Forty of these links are needed a year, to connect a rover's steering crank to its front wheels. Each runs between two ball joints whose centres are 187.6 mm apart. Both joints have female M6 shanks that end 30 mm from the ball's centre, threaded 12 mm deep. One is right-hand, the other left-hand, and each is locked by a 3 mm thin nut. The wheels' toe must be adjustable with the link in place. The worst push or pull is 260 N, with a tyre against a step. The link hangs in road spray.

Opposite threads let the toe be set by turning the rod alone, 2 mm of length a turn. It is turned from 8 mm bright bar in stainless 303, which needs no plating that the threads would rub off.

At 148 mm long, the rod enters each joint by about 10 mm. The M6 threads are 16 mm long, with a 2 mm relief behind them, so there is room for the thin nut and some adjustment. A 3 mm cross hole in the middle takes a pin to turn it, and leaves 5 mm of metal across the bar.

The thread reliefs, 4.4 mm in diameter, are the weakest places: 260 N on 15 mm² is 17 MPa. Buckling of the 8 mm bar between the ball centres would take about 11 kN, so the load doesn't decide the diameter.

The model, in FreeCAD:

```python
"""Tie rod. M6 right-hand at z = 0, left-hand at the far end: a pin in the cross hole turns it to set the toe."""

import math
import FreeCAD as App
import Part
from FreeCAD import Vector

PITCH = {3: 0.5, 4: 0.7, 5: 0.8, 6: 1.0, 8: 1.25, 10: 1.5}
TIE_ROD_L, TIE_ROD_D, TIE_ROD_THREAD = 148, 8, 18


def turned(corners):
    """Revolves corners (r, z) about z."""
    points = [Vector(r, 0, z) for r, z in corners]
    face = Part.Face(Part.makePolygon(points + points[:1]))
    return face.revolve(Vector(0, 0, 0), Vector(0, 0, 1), 360)


def eased(r, z0, z1, lead=0.5):
    """The corners of a cylinder with a chamfer at each end."""
    return [(r - lead, z0), (r, z0 + lead), (r, z1 - lead), (r - lead, z1)]


def stud(d, pitch, root, tip):
    """The corners of a thread from its relief at the root to its tip."""
    way, relief = math.copysign(1, tip - root), d / 2 - 0.8 * pitch
    return [(relief, root), (relief, root + way * 2 * pitch), (d / 2, root + way * 2 * pitch), (d / 2, tip - way * 0.8 * pitch), (relief, tip), (0, tip)]


near, far = TIE_ROD_THREAD, TIE_ROD_L - TIE_ROD_THREAD
tie = turned([*stud(6, PITCH[6], near, 0)[::-1], *eased(TIE_ROD_D / 2, near, far, 0.3), *stud(6, PITCH[6], far, TIE_ROD_L)])

# the cross hole, drilled through with 1 mm to spare at each end
hole = Part.makeCylinder(3 / 2, TIE_ROD_D + 2, Vector(0, TIE_ROD_D / 2 + 1, TIE_ROD_L / 2), Vector(0, -1, 0))

result = tie.cut(hole)
Part.show(result)
```
